Air leaking in between a model engine's carburettor and its inlet pipe would weaken the mixture, so the joint needs a seal. Both faces are flat metal with a 3 mm passage at the centre, which is the datum. On the pipe's side the face is 5.2 mm wide and about 15 mm long; on the carburettor's side it is a flange 14.6 x 7 mm. Two M1.6 screws, 5.5 mm to either side of the centre, pull them together. The seal meets petrol, a little oil, suction of a few tenths of a bar and warmth from the cylinder head. Each engine has one such joint, and 300 engines are built a year.

With only two small screws, the seal must close under light force, so I choose soft sheet. FKM rubber withstands petrol, oil and the warmth. It is water-jet cut from flat sheet, which needs no mould at 300 a year.

The sheet is 0.8 mm thick. Nipping it to about 0.65 mm squeezes it by 19%, enough to take up small errors in the two faces.

The outline is a 15 x 5.2 mm slot shape, as wide as the narrower face, so nothing shows at the sides. The bore matches the 3 mm passage and leaves 1.1 mm of sealing land at its narrowest. The screw holes are 1.8 mm, with 1.1 mm of rubber beyond them at the ends. The screws hold the gasket in place, so it needs no other location.

CAD program (CadQuery, mm):

```python
"""Carburettor gasket."""

import cadquery as cq

SIDES = (-1, 1)
SEAL_T = 0.8
CLEAR = {1.6: 1.8, 2: 2.2, 2.5: 2.7, 3: 3.4}
CARB_SCREW = 5.5
CARB_THROAT_D = 3

screw = CARB_SCREW
width = 5.2
bore = CARB_THROAT_D

gasket = (
    cq.Workplane("XY")
    .slot2D(2 * screw + 4, width)
    .extrude(SEAL_T)
    .faces(">Z")
    .workplane(origin=(0, 0, SEAL_T))
    .pushPoints([(j * screw, 0) for j in SIDES])
    .hole(CLEAR[1.6])
    .faces(">Z")
    .workplane(origin=(0, 0, SEAL_T))
    .hole(bore)
)

result = gasket
```
